- Drives the speed governor of a gramophone from its upright spindle, which is 7.95 mm in diameter and turns at 78 rpm.
- It meshes with a right-hand worm: four starts, normal module 0.8, pressure angle 20 degrees, helix angle 68 degrees, pitch diameter 8.54 mm. The worm lies level, 25.0 mm from the spindle's axis, and must turn at 936 rpm.
- A spring barrel passes 20.6 mm from the spindle's axis. Its flat top is 3.8 mm below the worm's axis.
- Above, there is 20 mm of free height.
- The torque passed on is 0.1 N m at most.
- The wheel's height and angle must be adjustable on the plain spindle.
- Oiled, indoors; 400 a year.

936 / 78 = 12, so a four-start worm needs 48 teeth. With the shafts at right angles, the teeth lean by 90 - 68 = 22 degrees, right-handed. That makes the wheel 43 mm across, which reaches over the barrel.

I therefore keep the underside flat. The 5 mm toothed rim extends 2.5 mm below the worm's axis and clears the barrel by 1.3 mm, and the hub stands only above. The hub is 16 mm across and 8 mm high, with a 4 mm wall for an M4 set screw that locks anywhere on the spindle.

At 0.1 N m the tooth force is about 100 / 20.7 = 5 N, light enough for free-machining brass, which hobs cleanly. The 8 mm bore is chamfered at both ends, so it starts easily over the shaft.

The part in CadQuery (millimetres):

```python
"""Governor wheel."""

import math
import cadquery as cq

BREAK = 0.3
JOURNAL = 8
MODULE, TEETH, WIDTH, HELIX = 0.8, 48, 5, 22
HUB, ABOVE = 16, 8
PRESSURE = 20
BACKLASH = 0.1
PIN = 4


def cos(angle):
    return math.cos(math.radians(angle))


def tan(angle):
    return math.tan(math.radians(angle))


def polar(radius, angle):
    return (radius * cos(angle), radius * math.sin(math.radians(angle)))


pitch_r = MODULE * TEETH / cos(HELIX) / 2
pin_z = (WIDTH + ABOVE) / 2


def toothed():
    """Involute teeth, one of them on +x at z = 0."""
    r, lean = pitch_r, math.atan(tan(PRESSURE) / cos(HELIX))
    base, root, tip = r * math.cos(lean), r - 1.25 * MODULE, r + MODULE

    def flank(radius, side, middle):
        roll = math.acos(min(base / radius, 1))
        half = math.pi / 2 / TEETH - BACKLASH / 2 / r + math.tan(lean) - lean - math.tan(roll) + roll
        return polar(radius, middle + side * math.degrees(half))

    radii, step = [root + (tip - root) * k / 4 for k in range(5)], 360 / TEETH
    twist = math.degrees(WIDTH * tan(HELIX) / r)

    outline = cq.Workplane("XY", origin=(0, 0, -WIDTH / 2)).moveTo(*flank(root, -1, -twist / 2))
    for k in range(TEETH):
        middle = k * step - twist / 2
        outline = (
            outline
            .spline([flank(radius, -1, middle) for radius in radii[1:]], includeCurrent=True)
            .threePointArc(polar(tip, middle), flank(tip, 1, middle))
            .spline([flank(radius, 1, middle) for radius in radii[-2::-1]], includeCurrent=True)
            .threePointArc(polar(root, middle + step / 2), flank(root, -1, middle + step))
        )
    return outline.close().twistExtrude(WIDTH, twist)


hub = cq.Workplane("XY", origin=(0, 0, -WIDTH / 2)).circle(HUB / 2).extrude(WIDTH + ABOVE)
pin_hole = cq.Workplane("YZ", origin=(0, 0, pin_z)).circle(PIN / 2).extrude(HUB)

# The bore has a lead-in at each end.
result = (
    toothed()
    .union(hub)
    .faces(">Z").workplane().hole(JOURNAL)
    .edges("%CIRCLE").edges(cq.selectors.RadiusNthSelector(0)).chamfer(BREAK)
    .cut(pin_hole)
)
```
